The front of a transporter's power housing needs a fixed roof ahead of its removable lids. It also carries the radio aerial.

Distances run back from the outer corner where the sloping brow meets the roof line.
- The brow is a 10 mm plate that falls away forwards at 21°. The outside corner is to be filled by weld.
- A 10 mm bulkhead stands under the roof; its rear face is 505 back, and its top is 10 below the roof line.
- The side walls are 2,730 apart inside and level with the roof.
- The aerial stands 170 back and 1,120 left of centre, as seen from the front. It has a 22 mm stem, 20 long, with a 6 mm nut below.

A fitter may lean on the roof with 1.5 kN. Splashes run over it. Four a year.

The bulkhead's top leaves exactly 10 mm under the roof line, so the roof is a 10 mm plate that rests on it. It is S235, laser cut, like any flat plate at this number. A 10 mm plate also leaves the aerial's nut its full 6 mm of thread, with 4 mm to spare.

The plate is 2,730 mm wide and 503 mm long. It starts 1.8 mm behind the outside corner: 10 mm × tan(21°/2). There the two plates' inner edges meet, and the open wedge above takes the weld. The rear edge ends flush with the bulkhead's rear face.

A fitter's 1.5 kN in the middle of the span, spread over a 500 mm width, gives 1,500 × 503 / 4 / 8,333 = 23 MPa. No rib is needed.

The only opening is a 22.3 mm hole for the aerial. The cut edges are broken.

The model, in CadQuery:

```python
"""Nose roof, drawn outer face down: z = 0 is the roof line and z runs down into the housing.

y runs back from the plate's front edge, 1.8 behind the outside corner; +x is to the left as seen from the front.
"""

import math
import cadquery as cq

MODULE_W = 2750
SKIN_T = 10
INNER_W = MODULE_W - 2 * SKIN_T
ROOF_Z = 1015
STEP_Y = -3215
FACE_Z = (125, 950)
BROW_Y = (-3720, -3890)
AERIAL_AT = (-1120, -3550)
PANEL_HOLE = 22.3


def corner(a, b, c):
    """By how much two plates stop short of the outside corner b, which the weld fills."""
    turn = (cq.Vector(*b) - cq.Vector(*a)).getAngle(cq.Vector(*c) - cq.Vector(*b))
    return SKIN_T * math.tan(turn / 2)


BROW = [(BROW_Y[1], FACE_Z[1]), (BROW_Y[0], ROOF_Z)]
BROW_GAP = corner(*BROW, (0, ROOF_Z))

front = BROW_Y[0] + BROW_GAP

result = (
    cq.Workplane("XY")
    .box(INNER_W, STEP_Y - front, SKIN_T, centered=(True, False, False))
    .pushPoints([(-AERIAL_AT[0], AERIAL_AT[1] - front)])
    .circle(PANEL_HOLE / 2)
    .cutThruAll()
)
```
